A steel ball of 10 mm diameter lets a teaching robot glide over the floor when it stands on its tail. The ball goes into its holder from behind, and this part must then keep it there, carry its load and let it roll.

The holder's rear face is the datum. The ball's centre lies 5 mm in front of it, in a round bore 10.7 mm wide at the face. The face is a bar only 5 mm wide, widened to a 15.4 mm disc round the bore. It has pilots for 2.2 mm tapping screws 11 mm to either side of the bore's centre, 5.1 mm deep; the screws are 6.5 mm long. The ball pushes rearward with up to 11 N and rolls dry on indoor floors. Quantity: 20,000 a year.

The ball has to slide in its seat without grease, so I mould the seat in acetal.

A 2 mm plate lies on the holder's rear face and follows it: a 15 mm disc in the middle and two arms 5 mm wide out to the screws. With 2 mm under the head, a 6.5 mm screw reaches 4.5 mm into its 5.1 mm pilot and does not bottom. The ball pushes the plate off the holder, so each screw holds 5.5 N.

A spigot, 10.3 mm across and 1.8 high, enters the bore with 0.2 mm to spare all round. The screws centre the seat, as their 2.4 mm holes leave them only 0.1 mm. The spigot is hollowed to a sphere 0.04 mm larger than the ball, so the load spreads over a cap and not one point. That cap is 7.7 mm across, and 11 N over its 47 mm² is about 0.2 MPa. The hollow just reaches the plate's face, so nearly the full 2 mm stays behind the ball. The mould parts on that face.

The model, in OpenSCAD:

```openscad
// Ball seat. A plate below z = 0, and a spigot with the ball's socket above it.

$fn = 96;

TAPPING_CLEAR = 2.4;
BALL_D = 10;
BALL_AT = [15, 21];
BAR_W = 5;
BAR_Z = [16, 22];
SEAT_T = 2;
SEAT_D = 15;
SEAT_SPIGOT = [10.3, 1.8];
SEAT_SCREWS = 22;

spigot = SEAT_SPIGOT[0];
high = SEAT_SPIGOT[1];

module at_screws() {
    for (x = [-SEAT_SCREWS / 2, SEAT_SCREWS / 2])
        translate([x, 0]) children();
}

module plate() {
    translate([0, 0, -SEAT_T])
        linear_extrude(SEAT_T)
            difference() {
                union() {
                    hull() at_screws() circle(d = BAR_W);
                    circle(d = SEAT_D);
                }
                at_screws() circle(d = TAPPING_CLEAR);
            }
}

module seat() {
    difference() {
        union() {
            plate();
            cylinder(r1 = spigot / 2, r2 = spigot / 2 - 0.1, h = high);
        }
        translate([0, 0, BALL_AT[1] - BAR_Z[0]])
            sphere(r = BALL_D / 2 + 0.02);
    }
}

seat();
```
